Where a servo's lead leaves the case, splashes must stay out and the wires must not bend sharply over the plastic edge. The lead is three joined wires side by side, each 1.3 mm across; with heights from its centre line, it passes a 1.6 mm wall through a notch 5.2 mm wide at -1.3 mm, widening by 3 degrees a side up to 2.2 mm, where the next case part closes it with a flat lip, 0.45 mm wide from the outer face, and a rubber seam ring of 0.5 mm cord in a rebate 0.38 mm deep behind the lip. Inside, the floor lies at -2.2 mm, and outside the grommet may stand 5 mm proud; it may meet grease, and 100,000 are needed each year.

The grommet seals twice, against the notch and against the wires, and both seals come from squeeze. Nitrile rubber is soft enough for that and resists grease.

The neck follows the notch's shape but is 0.25 mm larger on every side, so the closing lip and the seam ring press it down and into the flanks. Three joined bores of 1.1 mm grip the 1.3 mm wires by 0.2 mm each.

Flanges 0.8 mm thick stand on both sides of the wall, 1.65 mm apart, and stop the grommet from being pulled through. They reach 2.1 mm below the lead, just clear of the floor.

Outside, a boot 2.5 mm long tapers from 5.8 x 3.0 to 5.2 x 2.6 mm, which eases the bend at the exit. In all it stands 3.3 mm proud.

It is pressed in a mould parted along the lead, with a slide that forms the bore.

The model, in CadQuery:

```python
"""Cable grommet. The lead runs along x; the origin lies on it, in the wall's outer face.

LOWER_SEAM, LEAD_Z, NOTCH_Z and FLANGE_Z are heights from the case's underside; the lead lies at LEAD_Z.
"""

import math
import cadquery as cq

DRAFT = 0.5
LOWER_SEAM = 5.6
EDGE_R = 0.25
BOTTOM_WALL = 1.6
FIT = 0.05
LEAD_D = 1.3
LEAD_Z = 3.4  # the lead leaves low in the output end, so that the servo hooks into a standard 41 x 20.5 opening
NOTCH_W, NOTCH_Z, GROMMET_LIP, FLANGE_W, FLANGE_Z = 5.2, 2.1, 0.8, 7.2, (1.3, 5.0)
BOOT_L, BOOT_ROOT, BOOT_TIP = 2.5, (5.8, 3.0), (5.2, 2.6)
GROMMET_SQUEEZE, GROMMET_GRIP = 0.25, 0.2  # on each side of the neck, and across each wire


def lean(height, angle=DRAFT):
    return height * math.tan(math.radians(angle))


def grommet_notch(grow=0.0):
    """The notch in the bottom cover's end wall, open to the lower seam."""
    bottom, top = NOTCH_Z - grow, LOWER_SEAM + grow
    low = NOTCH_W / 2 + grow
    high = low + lean(top - bottom, 3)
    return (
        cq.Workplane("YZ", origin=(0, 0, -LEAD_Z))
        .polyline([(-low, bottom), (low, bottom), (high, top), (-high, top)])
        .close()
    )


def grommet_bore():
    """It follows the three joined wires, and grips them."""
    plane = cq.Workplane("YZ", origin=(-2 * BOOT_L, 0, 0))
    wires = plane.rarray(LEAD_D, 1, 3, 1).circle((LEAD_D - GROMMET_GRIP) / 2).extrude(4 * BOOT_L)
    web = (
        cq.Workplane("YZ", origin=(-2 * BOOT_L, 0, 0))
        .rect(2 * LEAD_D, LEAD_D / 2 - GROMMET_GRIP)
        .extrude(4 * BOOT_L)
    )
    return web.union(wires)


def flange(x):
    return (
        cq.Workplane("YZ", origin=(x, 0, sum(FLANGE_Z) / 2 - LEAD_Z))
        .rect(FLANGE_W, FLANGE_Z[1] - FLANGE_Z[0])
        .extrude(GROMMET_LIP)
        .edges("|X")
        .fillet(EDGE_R)
    )


neck_l = BOTTOM_WALL + FIT
root = cq.Sketch().rect(*BOOT_ROOT).vertices().fillet(GROMMET_LIP).reset()
tip = cq.Sketch().rect(*BOOT_TIP).vertices().fillet(GROMMET_LIP).reset()
boot = (
    cq.Workplane("YZ", origin=(-GROMMET_LIP - BOOT_L, 0, 0))
    .placeSketch(tip, root.moved(cq.Location(cq.Vector(0, 0, BOOT_L))))
    .loft(ruled=True)
)

grommet = (
    grommet_notch(GROMMET_SQUEEZE)
    .extrude(neck_l)
    .union(flange(neck_l))
    .union(flange(-GROMMET_LIP))
    .union(boot)
    .cut(grommet_bore())
)

result = grommet
```
